A cloth sleeve keeps gowns and fingers out of the thigh link of a wearable chair, and zips off for washing. This piece is its right half. Inside is a 30 mm square tube on the thigh's axis, with 8 mm foam pads on its sides. Measured from the knee pin, spring buttons lie in the tube's sides 126 to 186 mm up and are pressed through the cloth. A zip runs down the middle of the front, 26.5 mm ahead of the axis; at the back, 30 mm behind it, a tab bridges a 12 mm gap between the halves. Below, a folding gusset is sewn under the edge along a line (forward, up) from (−33, 86) through (−5, 76) to (−1, 4) mm. A cable bracket behind the tube, from 201 mm up, must stay clear. We make 200 a year.

I use coated cloth 1 mm thick: it wipes clean, and a button can be felt and pressed through it. A flat pattern is enough, since the piece only rolls round two straight corners, and 200 a year do not justify a die.

The side stands 24 mm from the axis. That puts the cloth's inner face at 23 mm, exactly on the foam, which holds the sleeve's shape. Both corners have a 15 mm radius. The cloth stops 0.3 mm from the middle at the front for the zip, and 6 mm from it at the back.

The lower edge follows the gusset's seam, so the rear is cut away to about 85 mm up, while the front reaches down to 4 mm above the knee pin. No allowance is added there, because the gusset brings its own underneath. The top edge slopes from about 195 mm at the back to 183 mm at the front: just past the middle of the last button, and below the bracket.

The model, in CadQuery:

```python
"""Thigh sleeve right. Origin on the knee pin's axis, x forward, y to the left; z runs up the shank, the link below the knee, and the thigh's axis leans back from it by 12 degrees."""

import math
import cadquery as cq

SHANK_LEAN = 18
THIGH_LEAN = 6
THIGH = 270
CLOTH = 1
SLEEVE_Z = (-378, 184)
SLEEVE_W = 48
SLEEVE_R = 15
THIGH_SLEEVE, NECK_Z, UPPER_SEAM = (-30, 26.5), 84, [(-1, 4), (-5, 76)]  # on the thigh's axes
OPENING_W = 12
ZIP_GAP = 0.6


def sin(a):
    return math.sin(math.radians(a))


def cos(a):
    return math.cos(math.radians(a))


def swung(point, angle):
    """A point (x, z), turned about the origin from x toward z."""
    return point[0] * cos(angle) - point[1] * sin(angle), point[0] * sin(angle) + point[1] * cos(angle)


KNEE_BEND = SHANK_LEAN - THIGH_LEAN


def up_thigh(*points):
    """Points on the thigh's axes, as they lie on the shank's."""
    return [swung(point, KNEE_BEND) for point in points]


NECK = up_thigh((THIGH_SLEEVE[0] - 3, NECK_Z + 2), UPPER_SEAM[1])  # the thigh sleeve's lower edge, behind

thigh_plane = cq.Plane(
    origin=(0, 0, 0),
    xDir=(cos(KNEE_BEND), 0, sin(KNEE_BEND)),
    normal=(-sin(KNEE_BEND), 0, cos(KNEE_BEND)),
)

# Cloth round the right side, from the opening behind to the zip in front
back, front = THIGH_SLEEVE
side = -SLEEVE_W / 2
cloth = (
    cq.Workplane(thigh_plane)
    .moveTo(back, -OPENING_W / 2)
    .lineTo(back, side + SLEEVE_R)
    .tangentArcPoint((back + SLEEVE_R, side), relative=False)
    .lineTo(front - SLEEVE_R, side)
    .tangentArcPoint((front, side + SLEEVE_R), relative=False)
    .lineTo(front, -ZIP_GAP / 2)
    .lineTo(front - CLOTH, -ZIP_GAP / 2)
    .lineTo(front - CLOTH, side + SLEEVE_R)
    .tangentArcPoint((front - SLEEVE_R, side + CLOTH), relative=False)
    .lineTo(back + SLEEVE_R, side + CLOTH)
    .tangentArcPoint((back + CLOTH, side + SLEEVE_R), relative=False)
    .lineTo(back + CLOTH, -OPENING_W / 2)
    .close()
    .extrude(THIGH)
)

# The sleeve's outline as seen from the side
knee = UPPER_SEAM[0]
lower = [*NECK, *up_thigh(knee, (THIGH_SLEEVE[1] + 3, knee[1]))]
outline = (
    cq.Workplane("XZ")
    .polyline([*lower, (10, SLEEVE_Z[1]), (-100, SLEEVE_Z[1])])
    .close()
    .extrude(SLEEVE_W)
)

result = cloth.intersect(outline)
```
